Fifty metres of 17 mm high-pressure hose are wound on a powered reel at the back of a washing cart, and this is the core that the hose lies on. Two sheet flanges, 536 mm across, are fixed to its ends; drive and pipework allow them to stand at most 165 mm apart. The coil should stay under 450 mm across, and the hose must not bend tighter than 110 mm in radius. The reel's drive can pull with 40 N m before it slips. Slurry comes in with the hose. One reel per cart, 60 carts a year.

I start from the bend limit and take a core of 240 mm, or 120 mm radius. At 150 mm wide, 50 m of hose then builds up to about 426 mm: 48 turns with a mean length of 1.05 m.

At the core the drive pulls with 40 / 0.1285 = 311 N. Eight turns lie side by side, so the 48 make six layers. If all six lay on with that tension, they would squeeze the shell with 6 × 311 / (17 × 1.5) = 73 MPa. That is little for 304, but so thin a shell buckles before it yields. The squeeze equals a pressure from outside of 73 × 1.5 / 120 = 0.91 MPa, and with round ends the shell buckles at about 0.92 × 200,000 × (1.5 / 120)^2.5 × 120 / 150 = 2.6 MPa. So 1.5 mm sheet is enough, and the flanges hold its ends round.

Tube of that size with so thin a wall isn't something we stock. I cut a strip of 304, roll it and weld the seam. There are no holes in it, as the hose's inner end leaves through a flange.

The model, in build123d:

```python
"""Reel drum."""

from build123d import *

CUT = Mode.SUBTRACT
SKIN = 1.5
DRUM_D = 240
DRUM_HALF = 75


def boss(places, d, start, end, mode=Mode.ADD):
    """A cylinder along the z of each place."""
    places = places if isinstance(places, list) else [places]
    with Locations(*[place * Pos(0, 0, (start + end) / 2) for place in places]):
        Cylinder(d / 2, abs(end - start), mode=mode)


with BuildPart() as part:
    boss(Location(), DRUM_D, -DRUM_HALF, DRUM_HALF)
    boss(Location(), DRUM_D - 2 * SKIN, -DRUM_HALF, DRUM_HALF, CUT)

result = part.part
```
